This is the last turning body of a robot arm. It joins the final joint to the tool flange and houses a small board and sockets.

Datum: the joint's reducer seat, z toward the tool.
- Torque sensor: hub Ø44, face at z = 33, eight M5 on Ø35 from 22.5°, Ø3 pin at 90°. Screw heads on its rim reach z = 30 within Ø78. Its plug needs Ø14 at radius 30.5, 0°.
- Steel clamp ring on the web, under the M5 heads: Ø46 × 1.5, bore Ø26. It spreads their preload, which would crush the aluminium under bare heads.
- Rotary seal Ø100 × 104 × 4, z = −5 to −1.
- The fixed link ends at z = −6; its Ø109.5 ring reaches z = 5.
- The reducer stands still inside the skirt: flange and screw heads within Ø100 up to z = 10, body Ø86 up to z = 18.
- Tool flange at z = 60: Ø86 spigot, O-ring 86 × 1.5, six M4 on Ø98 from 0°, Ø4 pin at 270°.
- Board: three M3 on Ø70 at 126°, 230° and 336°. Wire grommet for Ø26.
- Two M16 × 1.5 and two M10 × 0.75 fittings, hexagons to 18 mm.
- Torque 200 N m; 25 kg centred at z = 293, any attitude. IP67. 1,000 a year.

Nearly every interface is round and on one axis, so I turn the housing from 6061-T6 bar, Ø111 and 65.4 mm long, then drill it from the ends and at four ports.

A web carries the load. It starts at z = 31, just clear of the sensor's screw heads, and is 8 mm thick, or 6 mm where the hub centres in it. Eight M5 screws pass 8 × 10.7 kN × 0.15 × 17.5 mm = 225 N m by friction, a narrow margin over 200.

Toward the joint the skirt drops to Ø108 and runs inside the fixed ring with 0.75 mm to spare all round. Only 2 mm of wall remains over the seal.

Beyond the web the Ø86 room leaves a 12.5 mm wall for the M4 threads and ports. The ports sit at z = 47.5, where an M16 hole clears both web and O-ring groove, and at 30°, 90°, 150° and 210°, midway between the end screws. Each has a flat for its seal.

CAD program (build123d, mm):

```python
"""Flange housing."""

import functools
import math
from types import SimpleNamespace as Sizes
from build123d import *

PITCH = {3: 0.5, 4: 0.7, 5: 0.8, 6: 1, 8: 1.25, 10: 1.5, 12: 1.75, 16: 2, 22: 1}
TAP_DRILL = {3: 2.5, 4: 3.3, 5: 4.2, 6: 5, 8: 6.8, 10: 8.5, 12: 10.2, 16: 14}
CLEAR = {3: 3.4, 4: 4.5, 5: 5.5, 6: 6.6, 8: 9, 10: 11, 12: 13.5, 16: 17.5}
PLAY = 0.04  # comes off a pilot, or off a shaft that is bonded
WIDE_PLAY = 0.1  # comes off a large pilot
LEAD_IN = 0.5
BEARING_W, BEARING_LIP, WAVE_SPRING_H = 7, 2, 1
SHIELD_SPIGOT = 4
PILOT_H = 2
EFFICIENCY = 0.65  # of a reducer with its seals
CODE_RING_H = 5
READ_GAP = 1.3
GUIDE_T = 3
SLEEVE_T = 0.5
LEAD_HOLE = 14
BOARD_T = 1.6
BOARD_LIFT = 8
RETAINER_T = 4
SPOKES = 8
POST_AT = 60
EARTH_SCREW_AT = 113
SEAM_GAP = 0.6
LARGE = Sizes(name="Large", od=90, bore=46, pcd=80, ring=64, poles=64, read_r=28.75, post=12, tongue=10, tie=40, plug_r=38)
SMALL = Sizes(name="Small", od=68, bore=27, pcd=60, ring=44, poles=32, read_r=18.35, post=8, tongue=6, tie=26, plug_r=27)


def polar(radius, angle):
    return radius * math.cos(math.radians(angle)), radius * math.sin(math.radians(angle))


def cartridge(**given):
    """A cartridge's sizes, with the levels and diameters that follow from them."""
    d = Sizes(**given)
    d.rated = min(round(d.motor_nm * d.ratio * EFFICIENCY), d.average)  # what the motor gives, or what the reducer bears for good
    d.coil_gap = 2 if d.iron else 1
    d.rim_top = d.out_z + d.rim_t
    d.web_face = d.rim_top + d.out_m + 1
    d.hub_top = d.web_face + PILOT_H
    d.web_back = d.hub_top + d.web
    d.spoke_r, d.window = (d.rim_bore + d.hub) / 4, (d.rim_bore - d.hub) / 2 - 1
    d.window_arc = round(360 / SPOKES - math.degrees((d.spoke + d.window) / d.spoke_r))
    d.front = -d.depth
    d.floor = d.front - BEARING_LIP - BEARING_W
    d.stack_top = d.floor - d.coil_gap - d.coil
    d.stack_end = d.stack_top - d.stack
    d.shield_face = d.stack_end - d.coil - d.coil_gap
    d.case_end = d.shield_face - SHIELD_SPIGOT
    d.shield_back = d.shield_face - BEARING_W - WAVE_SPRING_H - BEARING_LIP
    d.brake_back = d.shield_back - d.brake_l
    d.board_z = d.brake_back - BOARD_LIFT
    d.shaft_end = d.board_z + READ_GAP
    d.out_ring_z = d.board_z - BOARD_T - READ_GAP
    d.out_ring_end = d.out_ring_z - CODE_RING_H
    d.guide_z = d.board_z - BOARD_T - d.board.post
    d.retainer_z = d.guide_z - GUIDE_T
    d.tube_end = d.retainer_z + LEAD_IN
    d.stub, d.rotor_bore = d.journal - 1, d.journal + 3
    d.tube_bore, d.shaft_bore, d.ring_seat, d.guide = d.tube - 4, d.tube + 1, d.tube - 1, d.tube - 2
    d.spigot, d.skirt, d.sleeve_h = d.flange - 2 * SLEEVE_T, d.seal - 2, d.seal_w + 1.5
    d.case_pilot, d.play = d.bearing + 1, PLAY if d.body < 150 else WIDE_PLAY
    d.front_pcd, d.rear_pcd = (d.bearing + d.stator_bore) // 2 + 1, (d.stator + d.case) / 2
    d.earth_m, d.earth_spot = min(d.motor_m, 4), polar(d.rear_pcd / 2, EARTH_SCREW_AT)
    d.socket_r = d.case / 2 - d.socket / 2 - 0.2
    d.brake_socket_r = d.brake / 2 + 3.5
    d.dowel_at = 90
    d.link_at = 180 / d.link_n if d.link_n % 4 == 0 else 0
    return d


SIZE_50 = cartridge(
    name="Size 50", ratio=160, average=1090, peak=1530, tilt=2000, board=LARGE, iron=True,
    flange=206, flange_t=26, flange_pcd=190, flange_m=8, flange_pin=6, body=172, depth=44, seal=214, seal_w=7,
    out=162, out_z=32, out_pcd=146, out_m=8, out_n=12,
    rim_bore=130, rim_t=13, spoke=16, hub=102, link_pcd=82, link_m=12, link_n=8, clamp_t=4, dowel=8, web=17, web_hole=60, tube=42,
    case=170, stator=150, stator_bore=116, magnet_bore=98, stack=30, coil=7.5, slots=36, poles=42, motor_m=5, motor_nm=10.6, amps=8, wire="AWG16", socket=12, plug="Mini-Fit 2x2",
    journal=50, bearing=65, bearing_name="6810", brake=120, brake_l=26, brake_pcd=108, brake_m=4, brake_nm=12, brake_amps=0.9,
    grams=Sizes(housing=9050, output=3700, generator=1300, stack=1050, windings=780, rotor=720, brake=1250))
SIZE_40 = cartridge(
    name="Size 40", ratio=160, average=580, peak=840, tilt=850, board=LARGE, iron=False,
    flange=158, flange_t=14, flange_pcd=146, flange_m=6, flange_pin=6, body=133, depth=36, seal=163, seal_w=6,
    out=122, out_z=30, out_pcd=110, out_m=6, out_n=12,
    rim_bore=98, rim_t=11, spoke=11, hub=76, link_pcd=60, link_m=8, link_n=10, clamp_t=2.5, dowel=6, web=14, web_hole=46, tube=32,
    case=132, stator=115, stator_bore=87, magnet_bore=72, stack=25, coil=6.5, slots=24, poles=28, motor_m=4, motor_nm=4.3, amps=5, wire="AWG18", socket=12, plug="Mini-Fit 2x2",
    journal=40, bearing=52, bearing_name="6808", brake=90, brake_l=22, brake_pcd=80, brake_m=4, brake_nm=5, brake_amps=0.6,
    grams=Sizes(housing=4100, output=1900, generator=660, stack=550, windings=370, rotor=370, brake=560))
SIZE_32 = cartridge(
    name="Size 32", ratio=100, average=280, peak=430, tilt=580, board=SMALL, iron=False,
    flange=140, flange_t=11, flange_pcd=127, flange_m=5, flange_pin=4, body=113, depth=30, seal=146, seal_w=5,
    out=104, out_z=24, out_pcd=92, out_m=6, out_n=8,
    rim_bore=80, rim_t=9, spoke=8, hub=58, link_pcd=46, link_m=6, link_n=10, clamp_t=2, dowel=4, web=14, web_hole=35, tube=24,
    case=102, stator=85, stator_bore=63, magnet_bore=51, stack=23, coil=5.5, slots=18, poles=20, motor_m=4, motor_nm=2.4, amps=2.8, wire="AWG18", socket=8, plug="Micro-Fit 2x2",
    journal=30, bearing=42, bearing_name="6806", brake=68, brake_l=19, brake_pcd=60, brake_m=3, brake_nm=2, brake_amps=0.4,
    grams=Sizes(housing=2400, output=1100, generator=350, stack=290, windings=170, rotor=190, brake=270))
SIZE_25 = cartridge(
    name="Size 25", ratio=100, average=140, peak=200, tilt=260, board=SMALL, iron=False,
    flange=100, flange_t=7, flange_pcd=93, flange_m=3, flange_pin=3, body=86, depth=26, seal=104, seal_w=4,
    out=78, out_z=19, out_pcd=69, out_m=4, out_n=8,
    rim_bore=60, rim_t=7, spoke=7, hub=44, link_pcd=35, link_m=5, link_n=8, clamp_t=1.5, dowel=3, web=6, web_hole=26, tube=18,
    case=85, stator=70, stator_bore=51, magnet_bore=40, stack=18, coil=5, slots=18, poles=20, motor_m=3, motor_nm=1.25, amps=1.5, wire="AWG22", socket=8, plug="Micro-Fit 2x2",
    journal=25, bearing=37, bearing_name="6805", brake=68, brake_l=16, brake_pcd=60, brake_m=3, brake_nm=1.2, brake_amps=0.3,
    grams=Sizes(housing=1050, output=500, generator=190, stack=160, windings=110, rotor=110, brake=220))
AXES = {
    1: Sizes(drive=SIZE_50, seat=192, seam=-10, land=30, ring=Sizes(z=-62, h=52, bore=224.5, od=(229.5, 233.5))),
    2: Sizes(drive=SIZE_50, seat=175, seam=-10, land=30, ring=None),
    3: Sizes(drive=SIZE_40, seat=157, seam=56, land=24, ring=None),
    4: Sizes(drive=SIZE_32, seat=173, seam=-7, land=20, ring=Sizes(z=-53, h=46, bore=154, od=(162.5, 159))),
    5: Sizes(drive=SIZE_25, seat=101, seam=-6, land=14, ring=None),
    6: Sizes(drive=SIZE_25, seat=110, seam=-6, land=14, ring=Sizes(z=-20, h=25, bore=109.5, od=(116, 113.5))),
}
CARRIERS = {"Shoulder": Sizes(hole=(25, 52), tongue=22, ties=(76, 256), tray=(44, 66), t=5),
            "Wrist": Sizes(hole=polar(SMALL.pcd / 2, POST_AT), tongue=9, ties=(SMALL.tie, 136), tray=(26, 30), t=RETAINER_T)}
PLATE_THREAD = 10
FLANGE = Sizes(od=111, skirt=108, room=86, end=60, pilot=4, pcd=98, m=4, screws=6, sink=3, dowel=4, dowel_at=270, port_z=47.5, port_r=54, port_flat=22)  # levels from the J6 seat
FLANGE_DOWEL = polar(FLANGE.pcd / 2, FLANGE.dowel_at)  # clocks the tool flange
FLANGE_SEAL = Sizes(bore=FLANGE.room, cord=1.5, depth=1.2, width=2)  # an O-ring and its groove
TOOL_BOARD = Sizes(od=83, bore=47, start=118, arc=226, pcd=70, screws=(126, 230, 336), lift=3)
PORTS = {  # sockets to IEC 61076-2, A-coded
    "Tool power socket": Sizes(at=30, thread=16, pitch=1.5, hexagon=18, tail=13, nose=12, out=6),
    "Tool signal socket": Sizes(at=90, thread=10, pitch=0.75, hexagon=12, tail=12, nose=8, out=6),
    "Port cap": Sizes(at=150, thread=16, pitch=1.5, hexagon=18, tail=9, nose=17, out=14),
    "Breather": Sizes(at=210, thread=10, pitch=0.75, hexagon=12, tail=9, nose=11, out=13),
}
UP = (Align.CENTER, Align.CENTER, Align.MIN)
DOWN = (Align.CENTER, Align.CENTER, Align.MAX)


def circle_spots(pcd, count, start=0):
    return [polar(pcd / 2, start + k * 360 / count) for k in range(count)]


def broken(corners):
    """The (radius, z) outline of corners given as (diameter, z); a third number chamfers that corner."""
    points, outline = [Vector(c[0] / 2, c[1]) for c in corners], []
    for k, (corner, point) in enumerate(zip(corners, points)):
        neighbours = points[k - 1], points[(k + 1) % len(points)]
        outline += [point + (n - point).normalized() * corner[2] for n in neighbours] if len(corner) > 2 else [point]
    return [(p.X, p.Y) for p in outline]


def half_section(corners):
    with BuildSketch(Plane.XZ) as half:
        Polygon(*broken(corners), align=None)
    return half.sketch


def drilled_depth(m, thread):
    return thread + math.ceil(2.5 * PITCH[m])


@functools.cache
def tapped_hole(m, thread):
    """A blind thread from z = 0 down, with the drilled hole under it."""
    with BuildPart() as hole:
        Cylinder(m / 2, thread, align=DOWN)
        Cylinder(TAP_DRILL[m] / 2, drilled_depth(m, thread), align=DOWN)
    return hole.part


def dowel_depth(diameter):
    """A clocking dowel is pressed to the floor of a hole so deep, and stands its own diameter proud."""
    return diameter + 4


def web_threads(k):
    """M3 threads through a web, for the plug carrier in the upper arm and for the tool board."""
    if k == 2:
        return carrier_holes(CARRIERS["Shoulder"])
    return [polar(TOOL_BOARD.pcd / 2, angle) for angle in TOOL_BOARD.screws] if k == 6 else []


def lead_spot(d):
    """Where the gauges' cable passes the web with its plug on, beside the clamp ring."""
    return (d.hub + LEAD_HOLE) / 2 + 1.5, 0


def skirt_corners(k):
    """The bore of a skirt, from its mouth to the web; the seal is pressed in to the shoulder."""
    a, d = AXES[k], AXES[k].drive
    shoulder = a.seam + 1 + d.seal_w
    return [(d.seal, a.seam + SEAM_GAP, LEAD_IN), (d.seal, shoulder), (d.skirt, shoulder), (d.skirt, d.web_face)]


def web_holes(k):
    """(diameter, spots) through the web that bolts to sensor k: screws, dowel, the gauges' lead, threads."""
    d = AXES[k].drive
    holes = [(CLEAR[d.link_m], circle_spots(d.link_pcd, d.link_n, d.link_at)), (d.dowel, [polar(d.link_pcd / 2, d.dowel_at)]), (LEAD_HOLE, [lead_spot(d)])]
    return holes + ([(3, web_threads(k))] if web_threads(k) else [])


def carrier_holes(c):
    return [(c.hole[0], side * c.hole[1]) for side in (1, -1)]


def port_plane(p):
    return Plane((*polar(FLANGE.port_r, p.at), FLANGE.port_z), (*polar(1, p.at + 90), 0), (*polar(1, p.at), 0))


def flange_housing_corners():
    a, d = AXES[6], AXES[6].drive
    mouth, shoulder = a.seam + SEAM_GAP, a.ring.z + a.ring.h + SEAM_GAP
    groove, floor = FLANGE.room + 2 * FLANGE_SEAL.width, FLANGE.end - FLANGE_SEAL.depth
    return [(FLANGE.room, floor, 0.3), (groove, floor), (groove, FLANGE.end), (FLANGE.od, FLANGE.end, 0.3),
            (FLANGE.od, shoulder, 0.3), (FLANGE.skirt, shoulder), (FLANGE.skirt, mouth, 0.3),
            *skirt_corners(6), (d.hub, d.web_face, LEAD_IN), (d.hub, d.hub_top), (d.web_hole, d.hub_top),
            (d.web_hole, d.web_back), (FLANGE.room, d.web_back)]


with BuildPart() as housing:
    revolve(half_section(flange_housing_corners()), Axis.Z)
    for diameter, spots in web_holes(6):
        with Locations(*spots):
            Hole(diameter / 2)
    with Locations(*((x, y, FLANGE.end) for x, y in circle_spots(FLANGE.pcd, FLANGE.screws))):
        add(tapped_hole(FLANGE.m, PLATE_THREAD), mode=Mode.SUBTRACT)
    with Locations((*FLANGE_DOWEL, FLANGE.end)):
        Hole(FLANGE.dowel / 2, dowel_depth(FLANGE.dowel))
    for port in PORTS.values():
        with Locations(port_plane(port)):
            Box(2 * FLANGE.port_flat, FLANGE.port_flat, 5, align=UP, mode=Mode.SUBTRACT)  # a flat for the fitting's seal
            Hole(port.thread / 2, FLANGE.port_r - FLANGE.room / 2 + 3)

result = housing.part
```
